- Joins a short hand lever to the stem of a control spindle. The same part serves the feed reverse and the cross traverse: two per machine, 80 a year.
- Stem: 12.02 or 12.03 across, 18 long, standing out of a fixed cover. The hub turns 0.1 above that cover.
- Lever: square to the stem, its axis 9 above the hub's underside. It has an M8 root 8.5 long and an 11 mm shoulder.
- A ball knob sits up to 80 from the stem's axis. Fingers swing it 30° each way, against a detent.
- The lever must not work loose on the stem.
- On the traverse, an oiler's head stands beside the hub, its nearest edge 16 from the stem's axis.
- The hub is in the operator's view and is touched with oily hands.

The diameter is caught between the lever and the oiler. At 30 mm, the wall round the 12 mm bore is 9 thick, so the lever's 8.5 mm root screws home without touching the stem. There is still 1 mm left to the oiler.

The length is 18, the same as the stem, so the whole stem grips. The bore is 0.02 to 0.03 smaller than the stem, which makes a press fit. An M6 set screw opposite the lever backs it up; being 8 long, it ends 1 mm below the surface, where it can't catch a finger.

The M8 hole goes through the wall at mid-height, in line with the lever. The outer rim is rounded by 3 mm for the hand.

The hub is turned from C45 bar, then drilled and tapped. Steel holds the small M8 thread against the pull of the lever, and 80 simple round pieces a year need no tooling.

The part in FreeCAD (millimetres):

```python
"""Control hub."""

import FreeCAD as App
import Part
from FreeCAD import Vector

REAR = Vector(1, 0, 0)
FRONT = Vector(-1, 0, 0)

# The place of an M6 x 8 set screw whose tip bears on a shaft along z.
LEVER_SCREW = Vector(-(12 / 2 + 8), 0, 8)

CONTROL_STEM = Vector(15, 0, 9)

hub = Part.makeCylinder(30 / 2, 18)
top_edge = [e for e in hub.Edges if e.CenterOfMass.z > 18 - 0.01]
hub = hub.makeFillet(3, top_edge)

shaft_bore = Part.makeCylinder(12 / 2, 18)
stem_bore = Part.makeCylinder(8 / 2, 12 + 1, CONTROL_STEM + FRONT * 12, REAR)
set_screw_hole = Part.makeCylinder(3, 11 + 3, LEVER_SCREW + REAR * 11, FRONT)

hub = hub.cut(shaft_bore).cut(stem_bore).cut(set_screw_hole)

result = hub
Part.show(result)
```
